A robot's wrist sits in a fork. One side has the drive; this part supports the other and turns with the wrist, 130° each way. Two 5 mm motor leads leave the wrist through it and must wind up without twisting. Measure along the axis, outward from the wrist's side face.

- Wrist: 35 mm bore, four M3 threads on 42 mm.
- Fork bearing: 55 × 72 × 9, from 10 to 19. It must float about 0.5 mm, as the drive side locates the wrist. Its light alloy seat lets go when warm, and the bearing must still stay in.
- Fixed cover: inner face at 45.
- Lead clip: one M3 screw at 25.5, radially, on the outside.
- Radial load: 300 N.
- 5 to 40 °C outside, warmer within.
- Yearly need: 300.

Journal and cable drum become one turned cup. A 34.96 mm spigot, 4 mm long, centres it in the wrist, and four M3 screws pass through its 5 mm floor. The outside is 54.99 mm, so the bearing slides on and can float.

At 41 mm long the cup stays 4 mm below the cover. The leads come up a 29 mm bore and leave through a gate 26 mm wide, milled into the rim from 22 mm up. A clip holds them on the outside, where they wind at 30 mm radius: π × 30 × 260 / 180 = 136 mm over the full travel.

A groove from 19.5 to 21.1 takes a snap ring, which keeps the bearing in when its seat loosens and leaves it 0.5 mm of room. The wall is 3 mm, and 2.4 under the groove. That, and the thread for the clip, call for steel: C45, blackened. Journal and spigot are turned in one chucking, so they run true.

The part in CadQuery (millimetres):

```python
"""Wrist pivot. Carries the far side of the wrist, and is the drum of the two motor leads."""

import cadquery as cq

SLIP = 0.04  # off the shaft of a locating fit
SLIDE = 0.01  # the play of a bearing ring that slides home: a journal g6, a bore H6
FLOAT = 0.5  # the end room of a bearing that doesn't locate
CLEAR = {3: 3.4, 4: 4.5, 5: 5.5, 6: 6.6, 8: 9, 10: 11, 12: 13.5, 16: 18, 20: 22}
B6811 = (55, 72, 9)
SNAP_GROOVE_D = 53.8
SNAP_GROOVE_W = 1.6
LEDGE_Y = 50  # the seat of the fork bearing, from the fork's middle; the wrist's side face is at WRIST_Y
WRIST_Y = 40
WRIST_ACCESS_D = 35
PIVOT_T, PIVOT_L, PIVOT_BORE, PIVOT_CUP = 5, 41, 29, 49
SNAP_RING_Z = LEDGE_Y + B6811[2] + FLOAT - WRIST_Y
GATE_ANGLE, GATE_W, GATE_Z = -128, 26, 22
CLIP_Z = 25.5

bore_r = PIVOT_BORE / 2
spigot_r = (WRIST_ACCESS_D - SLIP) / 2
journal_r = (B6811[0] - SLIDE) / 2
cup_r = PIVOT_CUP / 2

# Half section, with its chamfers
pivot = (
    cq.Workplane("XZ")
    .polyline([
        (bore_r + 1, -4),
        (spigot_r - 0.5, -4),
        (spigot_r, -3.5),
        (spigot_r, 0),
        (journal_r - 1, 0),
        (journal_r, 1),
        (journal_r, PIVOT_L - 0.5),
        (journal_r - 0.5, PIVOT_L),
        (cup_r + 0.5, PIVOT_L),
        (cup_r, PIVOT_L - 0.5),
        (cup_r, PIVOT_T),
        (bore_r + 1, PIVOT_T),
        (bore_r, PIVOT_T - 1),
        (bore_r, -3),
    ])
    .close()
    .revolve(360, (0, 0), (0, 1))
)

# Snap ring groove
groove = (
    cq.Workplane("XY", origin=(0, 0, SNAP_RING_Z))
    .circle((B6811[0] + 1) / 2)
    .circle(SNAP_GROOVE_D / 2)
    .extrude(SNAP_GROOVE_W)
)

# Screw holes to the wrist
holes = (
    cq.Workplane("XY")
    .polarArray(42 / 2, 45, 360, 4)
    .circle(CLEAR[3] / 2)
    .extrude(PIVOT_T)
)

# Gate for the leads, open at the top of the wall
gate = (
    cq.Workplane("XY", origin=(0, 0, GATE_Z))
    .center((12 + 36) / 2, 0)
    .rect(36 - 12, GATE_W)
    .extrude(PIVOT_L - GATE_Z)
    .rotate((0, 0, 0), (0, 0, 1), GATE_ANGLE)
)

# M3 clip hole through the wall
clip_hole = (
    cq.Workplane("XZ", origin=(0, -B6811[0] / 2, CLIP_Z))
    .circle(3 / 2)
    .extrude(-4)
)

result = pivot.cut(groove).cut(holes).cut(gate).cut(clip_hole)
```
